Where cables enter a satellite's body they pass an 18 mm hole in a wall 10 mm thick, made of two 0.5 mm aluminium skins on a honeycomb core. This part lines the hole, so that launch vibration can't saw the wires on the skins' cut edges. Leads of up to 4 mm go through with their plugs already fitted, the plugs being 9 x 7 mm in section, and are later staked with silicone. It sees vacuum and no load beyond the leads' own; 108 a year.

A plug of 9 x 7 mm measures 11.4 mm across its corners, so a 14 mm bore lets it through with more than 1 mm to spare all round.

The outside is 17.9 mm for the 18 mm hole, which leaves a wall of almost 2 mm. I turn it from phenolic laminate rod: it insulates, needs no coating, and is kinder to wire insulation than a metal edge.

A flange 22 mm across and 1.5 mm thick rests on the outer skin. It sets the depth and gives a 2 mm wide land for adhesive. The sleeve is 11 mm long under the flange, so it stands 1 mm out of the inner skin and covers that edge too. The bore has a 0.5 mm chamfer at both mouths, since the leads turn away on both sides of the wall. A sharp corner at either one would bear on their insulation, and the part is there to keep edges off the wires.

CAD program (build123d, mm):

```python
"""Cable bush."""

from functools import cache
from build123d import *

SKIN_T, CORE_T = 0.5, 9
SANDWICH_T = CORE_T + 2 * SKIN_T
CABLE_HOLE_D = 18
CABLE_BORE = 14


def half_section(*points):
    """Half the section of a round piece, from (radius, z) or (radius, z, chamfer)."""
    outline = []
    for k, (r, z, *cut) in enumerate(points):
        here = Vector(r, z)
        sides = [Vector(*points[(k + step) % len(points)][:2]) for step in (-1, 1)]
        outline += [here + (side - here).normalized() * cut[0] for side in sides] if cut else [here]
    with BuildSketch(Plane.XZ) as section:
        with BuildLine():
            Polyline(*outline, close=True)
        make_face()
    return section.sketch


@cache
def make_cable_bush():
    r, bore, under = CABLE_HOLE_D / 2 - 0.05, CABLE_BORE / 2, -SANDWICH_T - 1
    with BuildPart() as bush:
        revolve(half_section((bore, under, 0.5), (r, under, 0.5), (r, 0), (CABLE_HOLE_D / 2 + 2, 0), (CABLE_HOLE_D / 2 + 2, 1.5, 0.5), (bore, 1.5, 0.5)), Axis.Z)
    return bush.part


result = make_cable_bush()
```
